We need the short pipe that joins a fire monitor's inlet flange to the housing above it. Take the flange's upper face as zero. The flange has a parallel Rp 3 thread (ISO 7-1) running 25 mm down from there. The housing's lower face is at 14 mm; it has the same thread, 25 mm deep, and a step in its bore at 46.5 mm.

Both joints must be watertight at 16 bar, which pulls them apart with 9.7 kN. The jet also pushes sideways with 3.6 kN, 359 mm above zero. Both neighbours are aluminium, outdoors, with fresh water or foam inside. Keep the passage at 72 mm or more. The flange must be replaceable on site. We build 300 a year.

Both sockets are parallel, so I cut a taper R 3 thread on each end: it wedges as it is wrenched in, and sealant fills the rest. Hand-tight is 20.6 mm; one and a half turns more make it 24. With the 14 mm gap that gives a length of 62 mm, and the top end stops 8.5 mm short of the housing's step.

Stock 3 inch schedule 40 pipe in stainless 304 already has the right outside and a 77.9 mm bore, so only its tapers, threads and ends are turned. Each thread runs 30 mm, which leaves some beyond the socket.

The weakest section is the thread's root at the flange's face, 85.1 mm over a 77.9 mm bore. The jet bends it with 3.6 kN × 359 mm = 1.29 kN·m, or 71 MPa, and the pressure adds 10 MPa. 304 yields at about 205 MPa.

The part in CadQuery (millimetres):

```python
"""Pipe nipple, standing on its lower end: z = 0 here lies 24 mm below the flange's upper face."""

import cadquery as cq

BSP_D = 87.884
BSP_TAPER = 1 / 16
BSP_HEIGHT = 1.479
BSP_HAND_TIGHT = 20.6
NIPPLE_BORE = 77.9
NIPPLE_L = 62
BSP_TIP_D = BSP_D - BSP_HAND_TIGHT * BSP_TAPER

NIPPLE_CONE = [(BSP_TIP_D / 2 - BSP_HEIGHT, 0), *[((BSP_TIP_D + z * BSP_TAPER) / 2, z) for z in (BSP_HEIGHT, NIPPLE_L / 2)]]

nipple = (
    cq.Workplane("XZ")
    .polyline([
        (NIPPLE_BORE / 2, 0),
        *NIPPLE_CONE,
        *[(r, NIPPLE_L - z) for r, z in NIPPLE_CONE[-2::-1]],
        (NIPPLE_BORE / 2, NIPPLE_L),
    ])
    .close()
    .revolve(360, (0, 0, 0), (0, 1, 0))
)

result = nipple
```
